- Sliding contact for one 24 V control circuit between a cradle and its draw-out breaker. It also takes the switchboard's wires.
- Datum: the touching point, on top of a flat track on the breaker. Connected, the track reaches 35 mm back from here. It moves 32 mm forward to the test position, still in contact, then leaves. It returns from the front.
- Contact force: about 1.4 N.
- The other end is held in a plastic cell, 4.3 mm wide and open below. Its front exit is 46 mm back and 21 mm up, its rear wall 72 mm back. That wall has a groove 0.7 mm deep, from 24.8 to 29 mm up. The roof is 72 mm up; the front wall leans back toward it, from 48 mm back at 35.5 mm up to 67.5 mm back at the roof.
- Wires enter from the front at 41, 48, 55 and 62 mm up, a test probe at 69 mm. A spring presses each wire sideways on the contact.
- Neighbouring circuits: 6 mm pitch.
- 10 A, and up to 15 A for 0.1 s; −20 to 60 °C.
- 58,500 a year.

At 58,500 a year a press tool pays. The contact is stamped and bent from 0.6 mm phosphor bronze, which both springs and conducts, and is then silver-plated.

The wiper is 3.5 mm wide. It slopes down from the cell to the track, and its tip reaches 30 mm forward and 23 mm up, so that the returning track can slide under it. That is about its shape when pressed on the track. The tool must set it lower when free, and that gives the force, still to be tested.

The tip needs this reach. With a modulus of 115 GPa, 1.4 N lifts the touching point about 9 mm and turns it 17°, as the strip bends inside the cell too. Free, the tip then stands at 23 × cos 17° − 30 × sin 17° − 9 = 4 mm, above the top of the track. A tip 15 mm forward and 11 mm up would stand at 11 × cos 17° − 15 × sin 17° − 9 = −3 mm, and the track would run into it. Raised to 18 mm within those 15 mm, it would slope at 52°, not 38°, and with a friction of 0.3 the track would jam against it, not lift it. The cradle has room for the tip up to 29 mm up and 60 mm forward.

In the cell the strip turns up into a flag that stands on edge behind all five entries, so each wire is pressed flat on it. A neck 1.7 mm wide and 1 mm long frees this bend. It carries 10 / (1.7 × 0.6) = 9.8 A/mm², but only over that millimetre. The wiper's force bends it with 1.4 × 46 × 17 / 26 = 42 N mm, or 413 MPa, so the strip must be hard.

A barb on the flag's rear edge slopes at the top and is square below. It slides in from below and then holds in the groove.

The part in OpenSCAD (millimetres):

```openscad
// Control contact.
// One end wipes the breaker's plug; the other stands as a flag in its cell of the terminal block, held by a barb
// The origin lies 82 mm behind and 29 mm above the touching point; y points back and z up

$fn = 96;
eps = 0.01;

CROSSPIECE = [150, 399];
CROSSPIECE_Y = [142, 166];
BLOCK_FRONT = 114;
BLOCK_TOP = 444;
WAY_W = 3.5;
WAY_Z = 391;
WAY_T = 0.6;
WIPER_LEAD = [30, 23];  // forward and up to its tip, which stays above the track when the wiper hangs free
ENTRIES_Z = [for (z = [411:7:439]) z];
BLOCK_WALL = 2;
BLOCK_CROWN = [BLOCK_FRONT + 20, BLOCK_TOP];
CELL_CROWN = BLOCK_CROWN + [1.5, -BLOCK_WALL];
CELL_REAR = CROSSPIECE_Y[0] - BLOCK_WALL;
BARB_Z = 395;
TOP = 368;
PLUG_Z = [344, TOP + 2];
WIPER_Y = 68;

t = WAY_T;
half = WAY_W / 2;
wiper = PLUG_Z[1] + t / 2 - 0.3;
front = BLOCK_FRONT + 10;
rear = CELL_REAR - 0.6;
root = WAY_Z + 3 * t;
top = CELL_CROWN[1] - 0.2;

function polar(centre, radius, angle) = centre + radius * [cos(angle), sin(angle)];

function heading(a, b) = atan2(b[1] - a[1], b[0] - a[0]);

// One edge of a bent sheet: hand is 1 for the left, -1 for the right
function edge(points, t, r, hand) =
    let (last = len(points) - 1)
    [
        polar(points[0], hand * t / 2, heading(points[0], points[1]) + 90),
        for (i = [1:last - 1])
            let (
                before = heading(points[i - 1], points[i]),
                turn = heading(points[i], points[i + 1]) - before,
                side = sign(turn),
                centre = polar(points[i], (r + t / 2) / cos(turn / 2), before + turn / 2 + 90 * side),
                steps = ceil(abs(turn) * $fn / 360)
            )
            for (k = [0:steps])
                polar(centre, r + t / 2 - side * hand * t / 2, before + turn * k / steps - 90 * side),
        polar(points[last], hand * t / 2, heading(points[last - 1], points[last]) + 90)
    ];

// The section of a bent sheet along its middle line, with inside radius r
module strip(points, t, r) {
    left = edge(points, t, r, 1);
    right = edge(points, t, r, -1);
    polygon(concat(right, [for (i = [len(left) - 1:-1:0]) left[i]]));
}

// (y, z), extrudes to the right
module side(x, width) {
    translate([x, 0, 0])
        rotate([90, 0, 90])
            linear_extrude(width)
                children();
}

// (x, z), extrudes to the front
module front(y, depth) {
    translate([0, y, 0])
        rotate([90, 0, 0])
            linear_extrude(depth)
                children();
}

module control_contact() {
    translate([0, -CROSSPIECE[0], -CROSSPIECE[1]])
        union() {
            // wiper
            side(-half, WAY_W)
                strip([
                    [WIPER_Y - WIPER_LEAD[0], wiper + WIPER_LEAD[1]],
                    [WIPER_Y - 1, wiper],
                    [WIPER_Y + 1, wiper],
                    [BLOCK_FRONT - 10, WAY_Z],
                    [front - 1, WAY_Z]
                ], t, 3 * t);

            // neck between the wiper and the bent foot of the flag
            translate([-half, front - 1 - eps, WAY_Z - t / 2])
                cube([WAY_W - 3 * t, 1 + 2 * eps, t]);

            // foot
            front(rear, rear - front)
                strip([
                    [-half, WAY_Z],
                    [half - t / 2, WAY_Z],
                    [half - t / 2, root]
                ], t, 2 * t);

            // flag with its barb
            side(half - t, t)
                polygon([
                    [front, root - eps],
                    [rear, root - eps],
                    [rear, BARB_Z],
                    [CELL_REAR + 0.4, BARB_Z],
                    [rear, BARB_Z + 3],
                    [rear, top],
                    [CELL_CROWN[0] + 0.5, top],
                    [front, ENTRIES_Z[1]]
                ]);
        }
}

control_contact();
```
